A coupling nut has to spin on a plug body and pull it forward with up to 445 N. Your piece sits between the two and is the only thing joining them.

The plug body's neck is 15.5 mm across, with a groove 0.9 mm wide cut down to 13.6 mm. The nut's bore is 15.7 mm, with a groove 0.9 mm wide cut out to 16.6 mm. Both grooves line up when the nut is home. The nut's mouth is a taper from 18.3 mm down to the bore, and it arrives after your piece is already in the neck's groove. Nothing can reach in to help, and the nut is never taken off again.

It lives outdoors between nickel-plated brass parts, at -40 to 85 °C, and is turned by hand now and then. We build 50,000 products a year, one piece in each.

It must shrink into the neck's groove as the nut passes and then grow into the nut's, so it is an open spring ring. Phosphor bronze has the spring for that and doesn't rust.

Fitted, it is 16.6 mm outside and 14.8 mm inside, from wire 0.9 mm wide and 0.8 mm thick. The program draws it so, but it must be wound larger, to 16.74 mm outside with a 33° gap, to stay sprung out in the nut's groove. Even hanging against the neck groove's floor, the free ring reaches no further than an 18.1 mm circle, so the nut's 18.3 mm mouth catches it. It overlaps the nut by 0.45 mm a side and the neck by 0.35 mm. The neck side is the tighter: over 330° it offers about 15 mm², so 445 N bears at 29 MPa. The thickness leaves 0.1 mm of play in each groove, so the nut turns freely.

To pass the 15.7 mm bore the ring closes to 13.9 mm inside, still clear of the groove's floor. That uses 2.8 mm of circumference. The 30° gap is 4.1 mm, so the ends never meet. The wire strains by about 0.4%.

Coiling flat wire on edge wastes nothing and needs no cutting of a thin ring.

The part in CadQuery (millimetres):

```python
"""Retaining ring."""

import cadquery as cq

RING_D, RING_W, RING_T = 16.6, 0.9, 0.8  # open ring that holds the nut, sprung out into the nut's groove
RING_GAP = 30  # degrees, as fitted; 33 when free

ring = (
    cq.Workplane("XZ")
    .moveTo((RING_D - RING_W) / 2, RING_T / 2)
    .rect(RING_W, RING_T)
    .revolve(360 - RING_GAP, (0, 0, 0), (0, 1, 0))
)

result = ring
```
